- Cover over the mains and 12 V parts under a bathroom cabinet's top. It comes off downward, so that an electrician can reach the terminals.
- Datum: middle of the flat base that it closes; x right, y forward, z down.
- Base: a rim 3 mm high and 1.2 thick, its outside 195 x 75; screw holes at x = ±108, y = 0.
- To be snapped into this part: an earthed outlet (cut-out 44 x 44, 41 deep with tags), a rocker switch (19.2 x 13, 20 deep) and a fuse holder (12.7 with 11.9 flats, 29 deep).
- On the base: a driver 78 x 30 x 20 centred at (-34, 21), its 12 V end to the left. Mains and 12 V must be kept apart.
- A 12 V socket with a 10.2 flange looks out to the left at y = 21, z = 9.
- A cable 8 to 9 across lies on the base and enters from the rear at x = -78.
- Load: 54 N plug pull. 10,000 a year.

The outlet is the deepest unit. At 46 deep, the cover leaves 5 mm between its tags and the base for the wires.

It is moulded in ABS V0, which insulates and resists flame, with 2.2 mm walls and 1.5 degrees of draft. The outline is 200 x 80. The base's rim fits inside the walls with 0.3 mm of play. Ears 3 mm thick take the two screws.

The outlet sits at the right, with switch and fuse beside it, all in the lower face. The left rear is then free for the cable and terminals.

An L-shaped partition, 1.8 thick at its root, closes off the left front corner with the socket and the driver's 12 V end. It reaches the base and is cut out to straddle the driver.

Two notches open toward the base, so the cover lifts on over parts already wired. The cable's is 10.8 wide and 9.4 high; the socket's is 12 by 14.5.

CAD program (CadQuery, mm):

```python
"""Box cover."""

import cadquery as cq

HANDS = (-1, 1)  # left and right
BOX_L, BOX_W, BOX_H, BOX_R, BOX_WALL, BOX_DRAFT = 200, 80, 46, 6, 2.2, 1.5
EAR_L = 16
EAR_W = 18
EAR_T = 3
EAR_HOLE = 4
RIM_H, RIM_WALL, COVER_PLAY = 3, 1.2, 0.3
PARTITION_AT, PARTITION_T, RIB_DRAFT = (-50, 0), 1.8, 0.5
OUTLET_AT = (58, 0)
OUTLET_CUT = 44
SWITCH_AT, SWITCH_CUT = (22, 22), (19.2, 13)
FUSE_AT, FUSE_HOLE, FUSE_FLATS = (8, -24), 12.7, 11.9
DRIVER_AT = (-34, 21)
DRIVER_W = 30
DRIVER_H = 20
CABLE_THICK = 9
CLAMP_AT = (-78, -29)
SOCKET_Z = 9
SOCKET_FLANGE = 10.2
EAR_X = (BOX_L + EAR_L) / 2
EAR_SPAN = BOX_L + 2 * EAR_L
COVER_SCREWS = [(s * EAR_X, 0) for s in HANDS]


def level(body, z):
    return body.edges().filter(lambda edge: all(abs(v.Z - z) < 0.01 for v in edge.Vertices()))


def drafted(length, width, radius, z, height, draft):
    """A rounded block that narrows from its face at z; z runs down, so a negative height points up."""
    outline = cq.Sketch().rect(length, width).vertices().fillet(radius)
    block = cq.Workplane("XY").placeSketch(outline).extrude(abs(height), taper=draft)
    if height < 0:
        block = block.rotate((0, 0, 0), (1, 0, 0), 180)
    return block.translate((0, 0, z))


def box_outline(inset, z, height, length=BOX_L):
    """A drafted block on the cover's outline, less inset all round."""
    return drafted(length - 2 * inset, BOX_W - 2 * inset, BOX_R - inset, z, height, BOX_DRAFT)


RIM_IN = BOX_WALL + COVER_PLAY


def cover_body():
    body = box_outline(0, 0, BOX_H).faces(">Z").edges().fillet(3)
    body = body.union(drafted(EAR_SPAN, EAR_W, BOX_R, 0, EAR_T, BOX_DRAFT))
    return level(body, EAR_T).filter(lambda edge: abs(edge.Center().x) < BOX_L / 2).fillet(1.5)


def cover_hollow():
    """Two rooms. The partition between them reaches the box's face, and straddles the driver and the rim."""
    (x, y), floor = PARTITION_AT, BOX_H - BOX_WALL
    hollow = box_outline(BOX_WALL, 0, floor)
    for length, width, place in (
        (BOX_W, PARTITION_T, (x - BOX_W / 2, y, 0)),
        (PARTITION_T, BOX_W + PARTITION_T, (x, y + BOX_W / 2, 0)),
    ):
        hollow = hollow.cut(drafted(length, width, 0.6, floor, -floor, RIB_DRAFT).translate(place))
    hollow = level(hollow, floor).fillet(0.5)
    driver = drafted(10, DRIVER_W + 4 * COVER_PLAY, 1, 0, DRIVER_H + COVER_PLAY, RIB_DRAFT)
    rim = box_outline(BOX_WALL, 0, RIM_H + COVER_PLAY).cut(
        box_outline(RIM_IN + RIM_WALL + COVER_PLAY, RIM_H + COVER_PLAY, -RIM_H - COVER_PLAY)
    )
    return hollow.union(driver.translate((x, DRIVER_AT[1], 0))).union(rim)


def keyed_hole(d, flats):
    return cq.Sketch().circle(d / 2).rect(2 * d, flats, mode="i")


top = cq.Workplane("XY", origin=(0, 0, BOX_H))
cover = (
    cover_body()
    .cut(cover_hollow())
    .cut(top.center(*OUTLET_AT).rect(OUTLET_CUT, OUTLET_CUT).extrude(-BOX_WALL))
    .cut(top.center(*SWITCH_AT).rect(SWITCH_CUT[1], SWITCH_CUT[0] + 0.2).extrude(-BOX_WALL))
    .cut(top.center(*FUSE_AT).placeSketch(keyed_hole(FUSE_HOLE, FUSE_FLATS)).extrude(-BOX_WALL))
    .cut(cq.Workplane("XY").pushPoints(COVER_SCREWS).circle(EAR_HOLE / 2).extrude(EAR_T))
)
for wall, (x, y), d, z in (
    ("XZ", (CLAMP_AT[0], -BOX_W / 2), CABLE_THICK, CABLE_THICK / 2),
    ("YZ", (-BOX_L / 2, DRIVER_AT[1]), SOCKET_FLANGE, SOCKET_Z),
):
    # for the supply cable and for the lamp's socket
    height = z + d / 2 + 0.4
    notch = cq.Sketch().trapezoid(d + 1.8, height, 87).vertices(">Y").fillet(d / 2)
    cover = cover.cut(
        cq.Workplane(wall, origin=(x, y, height / 2)).placeSketch(notch).extrude(1.5 * BOX_WALL, both=True)
    )

result = cover
```
